We need a plate for the tail of a robotic mower that carries its type label and warning signs. The labels are one of 135 x 19 mm and, above it, a row of eight at 15 x 16 mm.

The tail is curved. Measured from the drive axle, its skin runs through y -336 on the centre line, -332 at 38 mm to the side and -319 at 74 mm, and it leans forward about 4 mm between 61 and 109 mm above the lawn. Keep the plate within that height and within 75 mm of the centre line.

It stays in sun and rain for years and gets hosed, and the labels' edges mustn't be easy to pick at. It carries no load. 40,000 a year.

The tail falls away 17 mm toward the plate's ends and also bends forward over the plate's top 7 mm, so a flat plate would have to be forced into a double curve and would pull at its bond for years. I mould it to the curve in ASA, which keeps its colour in the sun.

It is about 145 x 47 mm with 4 mm corners and 1.6 mm thick. Its back stays 0.2 mm off the skin all over, which leaves an even gap for adhesive.

Each label gets its own field, sunk 0.4 mm: one of 132.5 x 20 mm below and eight of 15.5 x 17 mm above, measured straight across. The label's edge then lies below the surface, where a fingernail or a water jet has little to catch. Along the curve the lower field is about 136 mm long, so the 135 mm label leaves about 0.4 mm open at each end. A field of 136 mm straight across would be nearly 140 mm long there and leave about 2.3 mm, enough for a fingernail. The fields' walls and the outer edge have draft along one direction, straight off the tail, so a simple two-plate mould is enough.

CAD program (CadQuery, mm):

```python
"""Rating plate."""

import math
import cadquery as cq

SKIRT_Z, KNUCKLE_Z, LEDGE_Z = 53, 114, 163
SKIRT = [(153, -80), (155, -130), (155, -178), (150, -228), (135, -266), (107, -296), (74, -319), (38, -332), (0, -336)]
SHOULDER = [(114, -80), (113, -130), (111, -175), (106, -212), (96, -241), (78, -262), (54, -274), (27, -280), (0, -281)]
KNUCKLE_IN, KNUCKLE_BLEND = 0.06, 12  # the share of the way from skirt to shoulder at the knuckle, and half its height
RATING_PLATE = (146, 61, 109)  # width, foot and top


def both(half):
    """A whole outline from its right half; points on the centre line stand once."""
    return [*half, *[(-x, y) for x, y in half[::-1] if x]]


def smooth(rows, steps):
    """More rows, on a natural cubic spline through the given ones."""
    n = len(rows) - 1
    columns = []
    for p in zip(*rows):
        rate = [b - a for a, b in zip(p, p[1:])]
        m = [rate[0], *rate]
        for _ in range(30):
            m[0], m[n] = (3 * rate[0] - m[1]) / 2, (3 * rate[-1] - m[n - 1]) / 2
            for i in range(1, n):
                m[i] = (3 * (rate[i - 1] + rate[i]) - m[i - 1] - m[i + 1]) / 4
        column = []
        for i in range(n):
            for t in (k / steps for k in range(steps)):
                column.append(
                    (1 + 2 * t) * (1 - t) ** 2 * p[i]
                    + t * t * (3 - 2 * t) * p[i + 1]
                    + t * (1 - t) * ((1 - t) * m[i] - t * m[i + 1])
                )
        columns.append([*column, p[n]])
    return list(zip(*columns))


def block(x, z, wide, long, radius, y0, y1, draft, grow):
    """A rounded oblong facing -Y, moved out by grow at depth y0 and drawn to y1 with draft; a negative draft widens it."""
    profile = cq.Sketch().rect(wide + 2 * grow, long + 2 * grow).vertices().fillet(radius + grow)
    return cq.Workplane("XZ", origin=(x, -y0, z)).placeSketch(profile).extrude(y1 - y0, taper=draft)


def skin(grid, inset):
    """A smooth solid through rows of points, moved inward by inset, so outward where that is negative. The end rows keep their height."""
    wires, last = [], len(grid) - 1
    for i, row in enumerate(grid):
        points = []
        for j, p in enumerate(row):
            up = grid[min(i + 1, last)][j] - grid[max(i - 1, 0)][j]
            along = row[min(j + 1, len(row) - 1)] - row[max(j - 1, 0)]
            moved = p - up.cross(along).normalized() * inset
            points.append(cq.Vector(moved.x, moved.y, p.z if i in (0, last) else moved.z))
        wires.append(
            cq.Wire.assembleEdges(
                [
                    cq.Edge.makeSpline(points, parameters=list(range(len(points)))),
                    cq.Edge.makeLine(points[-1], points[0]),
                ]
            )
        )
    return cq.Workplane(obj=cq.Solid.makeLoft(wires))


def dome(inset=0.0):
    """The mower's rear body as a plain solid."""

    def share(z):
        low, high, over = KNUCKLE_IN / (KNUCKLE_Z - SKIRT_Z), (1 - KNUCKLE_IN) / (LEDGE_Z - KNUCKLE_Z), z - KNUCKLE_Z
        bend = max(over, 0) if abs(over) > KNUCKLE_BLEND else (over + KNUCKLE_BLEND) ** 2 / (4 * KNUCKLE_BLEND)
        return KNUCKLE_IN + low * over + (high - low) * bend

    foot, top = smooth(both(SKIRT), 2), smooth(both(SHOULDER), 2)
    grid = [
        [cq.Vector(*a, z) + (cq.Vector(*b) - cq.Vector(*a)) * share(z) for a, b in zip(foot, top)]
        for z in range(42, 181, 6)
    ]
    return skin(grid, inset)


wide, foot, top = RATING_PLATE
fields = [
    (0, foot + 14, wide - 13.5, 20, 2),  # about 136 long along the curve
    *((17 * (k - 3.5), top - 12.5, 15.5, 17, 1.5) for k in range(8)),
]

plate = (
    block(0, (foot + top) / 2, wide, top - foot, 4, 305, 345, 2, 0.5)
    .intersect(dome(-1.8), clean=False)
    .cut(dome(-0.2), clean=False)
)
field_floor = dome(-1.4)
for field in fields:
    plate = plate.cut(block(*field, 312, 345, -1, -0.3).cut(field_floor, clean=False), clean=False)

result = plate
```
